- Closes the long gap beside a farm carrier's drive bay, so that cooling air stays in and spray stays out.
- The gap lies between the top of an upright steel wall and a tray 50.8 mm above it. Cross tubes end it 563.9 either side of the middle. Datum: the wall's top edge, at the middle.
- M5 screws in the wall, 18 below its top, at -485, -215, 40, 215 and 485 along. They also hold another cover's lip, 1.9 thick, which lies between wall and skirt.
- Four leads of 4 to 6 mm pass through in grommets that need 10 mm holes, 26.8 above the datum at -475, -445, 385 and 410.
- Load: fan pressure of about 150 Pa.
- The tray is lowered into place after it. 100 a year.

Fan pressure on the gap is only 150 Pa x 1.13 m x 0.051 m, under 9 N, so the skirt is a thin strip that needs no folds. I take 1.52 mm aluminium, which can stay bare in the spray, and cut it by laser.

It is 82.3 mm high. It laps the wall by 32 mm, enough to put the screw line 14 mm from its lower edge, and ends half a millimetre below the tray, so the tray never rests on it. At 1,124 mm long it clears each cross tube by 2 mm. The little air lost there doesn't matter.

The five screw holes are 5.8 mm, a coarse fit, because the same screws must also find the other cover's holes. The four 10 mm holes take their grommets well above the wall's edge, so the leads cross open space and don't rub on steel.

The part in build123d (millimetres):

```python
"""Left skirt. x runs to the rear from the carrier's middle, the left side is -y, and z runs up from the ground: the wall's top edge is at z = 587.2."""

from build123d import *

SKIN = 1.52
SHEET = 1.9
PLATE = 4.76
TUB_END = 619.5
TUB_TOP = 638
TUB_X = TUB_END - PLATE
CROSS = 50.8
CHAIN_WALL_Y = 200
CHAIN_WALL_TOP = TUB_TOP - CROSS
CHAIN_COVER_X = (-485, -215, 40, 215, 485)
SKIRT_WAY_X, SKIRT_WAY_Z = (-445, -475, 385, 410), 614  # the leads' grommets: places along the skirt, and their height
SKIRT_Y, SKIRT_Z = CHAIN_WALL_Y - PLATE - SHEET - SKIN, (CHAIN_WALL_TOP - 32, TUB_TOP - 0.5)
Y = Vector(0, 1, 0)
DOWN = (Align.CENTER, Align.CENTER, Align.MAX)


def seats(way, points):
    """Places for fasteners: z points out of the work, along way."""
    return [Plane(origin=tuple(p), z_dir=way).location for p in points]


def sunk(places, depth):
    """The same places, so much deeper in the work."""
    return [p * Pos(0, 0, -depth) for p in places]


def drill(places, d, depth, above=0.5):
    with Locations(*sunk(places, -above)):
        Cylinder(d / 2, depth + above, align=DOWN, mode=Mode.SUBTRACT)


def block(x, y, z, mode=Mode.ADD):
    """A box between two values on each axis."""
    with Locations((sum(x) / 2, sum(y) / 2, sum(z) / 2)):
        Box(*(abs(b - a) for a, b in (x, y, z)), mode=mode)


SIDES = [Location(), Rot(0, 0, 180)]  # the right drive is the left one turned half round
WALL_HOLES = [s * p for s in SIDES for p in seats(Y, [(x, -SKIRT_Y, CHAIN_WALL_TOP - 18) for x in CHAIN_COVER_X])]
SKIRT_GROMMETS = seats(Y, [(x, -SKIRT_Y, SKIRT_WAY_Z) for x in SKIRT_WAY_X])


def make_right_skirt():
    """Closes the drive bay between chain wall and tray, against the loss of air and against spray; drawn on the left."""
    reach = TUB_X - CROSS - 2
    with BuildPart() as skirt:
        block((-reach, reach), (-SKIRT_Y - SKIN, -SKIRT_Y), SKIRT_Z)
        drill(WALL_HOLES[:5], 5.8, 3)
    return skirt.part


with BuildPart() as skirt:
    add(make_right_skirt())
    drill(SKIRT_GROMMETS, 10, 3)

result = skirt.part
```
